This is the rear body of a four-pole, 32 A door switch. It houses the contacts and clips onto a rail. Datum: shaft axis (x right, y up) and depth behind the joint with the cover.

- Poles at x = -27, -13.5, 0 and 13.5. Bridges are 8 mm wide.
- Eight fixed contacts of 6 x 1.6 mm strip: leg's back face 20.7 deep, riser at y = ±13.5 to 15.1, tail's back face 12.6 deep.
- Clamps 8.7 wide, 6 long, with screws at y = ±21 driven from the back. Wires of 1 to 6 mm² enter from above and below, finger-safe.
- A carrier with 3.2 mm thick links at y = 0 slides 4.8 mm in depth. Its ends must be reachable from both sides for an add-on contact. Its three shutters, 2.4 mm wide, lie between the poles and reach 14.5 deep in OFF. A return spring, 2.5 mm across, stands on the base's floor at x = -6.75 and pushes the middle shutter forward.
- Six cover hooks, 2 mm wide, between the poles, catching 17 deep at y = ±24.6.
- 35 mm top-hat rail, lips 1 mm. A sprung latch, 16 wide, at x = 0 on the upper edge.
- 690 V, 6 kV, arcs inside. At most 40 mm deep. 100,000 a year.

The base has to separate four arcing poles, locate loose metal pieces and grip a rail. At this volume one moulding in PA6-GF30 V0 does all three: it is stiff, flame-retardant and takes a hardened tool.

The core forms chambers up to 11 mm wide, which leaves 2.5 mm walls at the 13.5 mm pitch. The terminal bays are 9.4 mm wide and leave 4.1 mm. Ribs on the floor seat each contact's leg and riser. Barriers between the bays reach past the joint to lengthen creepage.

Guide slots, 4 mm at the mouth, keep the carrier from turning, and closed wells below them keep the chambers apart.

Wire entries narrow from 8 x 7.5 to 4.6 x 4 mm, to keep fingers from the clamp 3 mm inside. Screws are reached through 5 mm holes, with shrouds 1.5 mm proud of the back toward the rail.

The rail recess is 35.2 mm, with two hooks reaching 1.6 mm. Four slides form the entries, hook slots and side grooves.

The part in CadQuery (millimetres):

```python
"""Base.

The origin lies on the shaft axis, 26 mm in front of the joint with the cover. Z points to the front, so the brief's depth is -26 - Z.
"""

import math

import cadquery as cq

DRAFT = 0.6
PLAY = 0.2
GAP = 3.5
PITCH = 13.5
POLES = [n * PITCH for n in (-2, -1, 0, 1)]  # the fourth pole lies on the left
PARTITIONS = [x + PITCH / 2 for x in POLES[:-1]]
BLOCK_X, BLOCK_W, BLOCK_TOP = -PITCH / 2, 4 * PITCH, 27
SKIN_W, GROOVE_W = BLOCK_W - 2, BLOCK_W - 5  # over the side walls and over the side grooves, which have one depth
SEAM = -26
SEAM_TOP = -31
KNEE = 19
COVER_BACK = [(BLOCK_TOP, SEAM_TOP), (KNEE, SEAM)]
BAND_BACK, FLOOR, FLOOR_BACK, RAIL_FLOOR, BACK = -42, -49.6, -50.9, -54, -56.5
BAND, TAB, WING, SIDE_GROOVE, SIDE_PANEL = 13, 5.2, 18.5, (13, 16.8), 0.3
BAND_STEP, WING_TIP = (11.5, -36.5), 22
ENTRY, ENTRY_Z = (8, 7.5), -35.5
THROAT_W, FUNNEL = 4.6, (0.7, 1.7)  # the test finger of IEC 60529 passes the throat by 0.8, and metal lies 1.3 behind it
HOOK_SLOT = 2.2
HOOK_Y = 24.6
HOOK_Z = -43
HOOK_SLOT_BACK = -47
CHAMBER_W, BAY_W, BAY, GUIDE, GUIDE_BACK = 11, 9.4, (17.6, 24.4), 4, -40
BARRIER, BARRIER_FRONT = (21.5, 24.9), -27.8
RAIL, RAIL_SLOT, RAIL_REACH, RAIL_HOOK, SHROUD_BACK = 35.2, 1.2, 1.6, 8, -58  # top-hat rail 35, IEC 60715
LATCH_W, LATCH_T, LATCH_PAD, LATCH_PAD_Z, LATCH_SEAT = 16, 2.7, 8, -43, 26.3
PRONG_W, PRONG_TIP, PRONG_BARB, LATCH_LIFT, LATCH_EYE = 2, -2, 2, 2, (4.6, 4)
STRIP_W, STRIP_T, STRIP_BEND = 6, 1.6, 1.3  # 9.6 mm2 of copper, 3.3 A/mm2
TIP_H = 1
BRIDGE_Z = -39.6
CARRIER_T = 3.2
SHUTTER_W = 2.4
LEG_Z = BRIDGE_Z - GAP - 2 * TIP_H - STRIP_T
LEG_END = 4.1
RISER_Y = 13.5
TAIL_Z = -38.6
NECK = (RISER_Y + STRIP_T + STRIP_BEND, BAY[0])
SEAT_RIB = (9.7, 11.5)
TERMINAL_Y = 21
DRIVER_D = 5
WELL_W = 2 * TERMINAL_Y - RAIL  # over the walls of the screwdriver well that the latch straddles
WIRE_ROOM = 4


def prism(places, size, start, end, plane="XY", taper=DRAFT):
    """A boss or pocket at each place, round or oblong, that narrows from start to end."""
    outline = cq.Workplane(plane).workplane(offset=start).pushPoints(places)
    outline = outline.rect(*size) if isinstance(size, tuple) else outline.circle(size / 2)
    return outline.extrude(end - start, taper=taper)


def rows(xs, width, span, start, end, taper=DRAFT):
    """Ribs or pockets at each x, on the line side and on the load side."""
    places = [(x, side * sum(span) / 2) for x in xs for side in (1, -1)]
    return prism(places, (width, span[1] - span[0]), start, end, taper=taper)


def across(corners, left, right):
    """A (Y, Z) outline, drawn out along X."""
    return cq.Workplane("YZ").workplane(offset=left).polyline(corners).close().extrude(right - left)


def mirrored(corners):
    return [*corners, *[(-a, b) for a, b in reversed(corners)]]


def end_openings(body, side):
    """In the base's top (1) or bottom (-1): wire entries, slots with a catch for the cover's hooks, the latch's guide."""
    top = -side * BLOCK_TOP
    throat, wire_z = (THROAT_W, WIRE_ROOM), TAIL_Z + STRIP_T + WIRE_ROOM / 2
    funnel = ((0, ENTRY, ENTRY_Z), (FUNNEL[0], [size - 0.3 for size in ENTRY], ENTRY_Z), (FUNNEL[1], throat, wire_z), (BLOCK_TOP - BAY[1] + 0.3, throat, wire_z))
    sections = [cq.Workplane("XZ", origin=(0, side * (BLOCK_TOP - depth), z)).rect(*size).val() for depth, size, z in funnel]
    entry = cq.Solid.makeLoft(sections, True)
    for x in POLES:
        body = body.cut(cq.Workplane(obj=entry.moved(cq.Location((x, 0, 0)))))
    for front, back, floor in ((SEAM + PLAY, HOOK_Z + 2.5, WING), (HOOK_Z + 3, HOOK_Z - 1, HOOK_Y), (HOOK_Z + PLAY, HOOK_SLOT_BACK, WING)):
        body = body.cut(prism([(x, (front + back) / 2) for x in PARTITIONS], (HOOK_SLOT, front - back), top, -side * floor, "XZ"))
    body = body.cut(prism([(x, (FLOOR + BACK) / 2) for x in PARTITIONS], (PITCH - LATCH_PAD, FLOOR - BACK), top, top + side * 0.4, "XZ", taper=0))
    if side > 0:
        depth, outer = LATCH_T + 0.3, LATCH_W + 2 * PLAY
        middle = FLOOR_BACK - depth / 2
        body = (
            body
            .cut(prism([(0, middle)], (outer, depth), top, -TERMINAL_Y - WELL_W / 2, "XZ", taper=0))
            .cut(prism([(x * (outer + WELL_W) / 4, middle) for x in (1, -1)], ((outer - WELL_W) / 2, depth), top, -RAIL / 2, "XZ", taper=0))
            .cut(prism([(0, FLOOR_BACK + LATCH_EYE[1] / 2)], LATCH_EYE, top, 1.1 - LATCH_SEAT, "XZ", taper=0))  # room for a blade under the latch's eye
            .cut(prism([(0, (LATCH_PAD_Z + FLOOR_BACK) / 2)], (LATCH_PAD + 0.4, LATCH_PAD_Z - FLOOR_BACK + 0.4), top, -LATCH_SEAT, "XZ", taper=0))
        )
    return body


left, right = BLOCK_X - BLOCK_W / 2, BLOCK_X + BLOCK_W / 2
inner = 3 * PITCH + BAY_W + PLAY
chambers = [(max(x - CHAMBER_W / 2, BLOCK_X - inner / 2), min(x + CHAMBER_W / 2, BLOCK_X + inner / 2)) for x in POLES]

base = across(
    mirrored([(RAIL / 2, RAIL_FLOOR), (RAIL / 2, BACK), (BLOCK_TOP, BACK), *COVER_BACK]),
    BLOCK_X - SKIN_W / 2,
    BLOCK_X + SKIN_W / 2,
)
base = base.faces("<Z").edges("<Y or >Y").fillet(3.5)
base = base.cut(rows((left, right), BLOCK_W - SKIN_W + 2 * SIDE_PANEL, (TAB, WING), BAND_BACK, BACK, taper=0))

# Band, wings and grooves on both sides take a clip-on auxiliary pole
base = base.union(across(mirrored([(TAB, RAIL_FLOOR), (TAB, BAND_BACK), (BAND_STEP[0], BAND_BACK), BAND_STEP, (BAND, BAND_STEP[1]), (BAND, SEAM)]), left, right))
wing = [(BLOCK_TOP, BAND_BACK), (BLOCK_TOP, SEAM_TOP), (WING_TIP, SEAM - 2.2), (WING, BAND_BACK + 4.5), (WING, BAND_BACK)]
for side in (1, -1):
    base = base.union(across([(side * y, z) for y, z in wing], left, right))
base = base.cut(rows((left, right), BLOCK_W - GROOVE_W, SIDE_GROOVE, SEAM, FLOOR, taper=0))

# Arc chambers and terminal bays
groove_wall = (BLOCK_W - GROOVE_W + 1.8) / 2  # the outer chambers are narrower beside the side grooves
for a, b in chambers:
    a, b = max(a, left + groove_wall), min(b, right - groove_wall)
    base = base.cut(prism([((a + b) / 2, 0)], (b - a, 2 * NECK[0]), SEAM, FLOOR))
for a, b in (chambers[0], chambers[-1]):
    base = base.cut(prism([((a + b) / 2, 0)], (b - a, 2 * (BAND - 1)), SEAM, FLOOR))
guides = [(x, 0) for x in PARTITIONS]
base = (
    base
    .cut(rows(POLES, BAY_W, BAY, SEAM, FLOOR))
    .cut(rows(POLES, STRIP_W + 0.4, (NECK[0] - 1, NECK[1] + 1), SEAM, TAIL_Z))
    .union(rows(POLES, 2, (RISER_Y + STRIP_T, NECK[0] + 0.5), FLOOR, TAIL_Z - STRIP_BEND))  # seats of the fixed contacts
    .union(rows(POLES, STRIP_W - 0.6, (GUIDE / 2 + 0.4, LEG_END + 1), FLOOR, LEG_Z + STRIP_T))
    .union(rows([BLOCK_X], inner + 1, SEAT_RIB, FLOOR, LEG_Z + STRIP_T))
    .cut(rows(POLES, STRIP_W + PLAY, (LEG_END - 0.1, RISER_Y), LEG_Z + STRIP_T, LEG_Z, taper=0))
    .union(rows(PARTITIONS, PITCH - BAY_W, BARRIER, SEAM_TOP, BARRIER_FRONT))  # reach past the seam into the cover, for 11 mm of creepage
    .cut(prism([*guides, (left, 0), (right, 0)], (PITCH / 2, GUIDE), SEAM, GUIDE_BACK))  # guides of the carrier
    .union(prism(guides, (SHUTTER_W + 2.3, GUIDE + 1.6), FLOOR, GUIDE_BACK))  # closed wells for its shutters and its return spring
    .cut(prism(guides, (SHUTTER_W + 0.5, CARRIER_T + 0.45), GUIDE_BACK, FLOOR))
)
for x in (left, right):  # round end of the side slot
    base = base.cut(
        cq.Workplane("YZ", origin=(x, 0, SEAM))
        .slot2D(2 * (SEAM - BAND_BACK + 1), GUIDE, 90)
        .extrude((BLOCK_W - SKIN_W) / 2, both=True)
    )
base = end_openings(base, 1)
base = end_openings(base, -1)

# The back: screwdriver wells, whose shrouds keep 11 mm of creepage to the rail; coring, rail hooks and the latch's ramps
base = base.union(rows(POLES, 10, (RAIL / 2, TERMINAL_Y), BACK, SHROUD_BACK, taper=0))
wells = [(x, side) for x in POLES for side in (1, -1) if (x, side) != (0, 1)]
slope = math.tan(math.radians(DRAFT))
flare = 2 * slope * (FLOOR_BACK - SHROUD_BACK)  # the wells widen towards the back
base = (
    base
    .cut(prism([(x, side * TERMINAL_Y) for x, side in wells], DRIVER_D, FLOOR, FLOOR_BACK, taper=0))
    .cut(prism([(x, side * (TERMINAL_Y + 0.6)) for x, side in wells], (8.2 + flare, DRIVER_D + 1.25 + flare), SHROUD_BACK, FLOOR_BACK))
)
depth = FLOOR - SHROUD_BACK
driver_well = cq.Solid.makeCone(
    DRIVER_D / 2, DRIVER_D / 2 + slope * depth, depth, cq.Vector(0, TERMINAL_Y, FLOOR), cq.Vector(0, 0, -1)
)
base = base.cut(cq.Workplane(obj=driver_well))
webs = [(x, side) for x in PARTITIONS for side in (1, -1) if side < 0 or abs(x) > PITCH]
base = base.cut(prism([(x, side * (TERMINAL_Y + 0.7)) for x, side in webs], (1.4, 6.4), BACK, HOOK_SLOT_BACK - 1.5))
for a, b in (chambers[0], (chambers[1][0], chambers[3][1])):
    base = base.cut(prism([((a + b) / 2, 0)], (b - a - 1, RAIL - 4), RAIL_FLOOR, FLOOR_BACK))
hooks = [(BLOCK_X + side * (SKIN_W - RAIL_HOOK) / 2, (RAIL_REACH - RAIL) / 2) for side in (1, -1)]
base = base.union(prism(hooks, (RAIL_HOOK, RAIL_REACH), RAIL_FLOOR - RAIL_SLOT, BACK, taper=0))
prong, way, shoulder = LATCH_W / 2 - PRONG_W, LATCH_W / 2 + PLAY, PRONG_TIP + LATCH_LIFT - 0.15
base = (
    base
    .cut(prism([(0, RAIL / 2 - 2)], (2 * way, 4), RAIL_FLOOR, FLOOR_BACK, taper=0))
    .cut(prism([(side * (prong + WELL_W / 2) / 2, TERMINAL_Y) for side in (1, -1)], (prong - WELL_W / 2, 14), SHROUD_BACK, FLOOR_BACK, taper=0))  # ways of the catches
)
foot = way + PRONG_BARB + PLAY
ramp = (
    cq.Workplane("XY")
    .workplane(offset=FLOOR_BACK)
    .polyline([(way, RAIL / 2), (way, shoulder - 0.15), (way + 0.8, shoulder), (foot, PRONG_TIP - 1), (foot + 1.2, PRONG_TIP - 1),
               (way + 1.2, shoulder + 3), (way + 1.2, RAIL / 2)])
    .close()
    .extrude(-LATCH_T - PLAY)
)
base = base.union(ramp).union(ramp.mirror("YZ"))

result = base
```
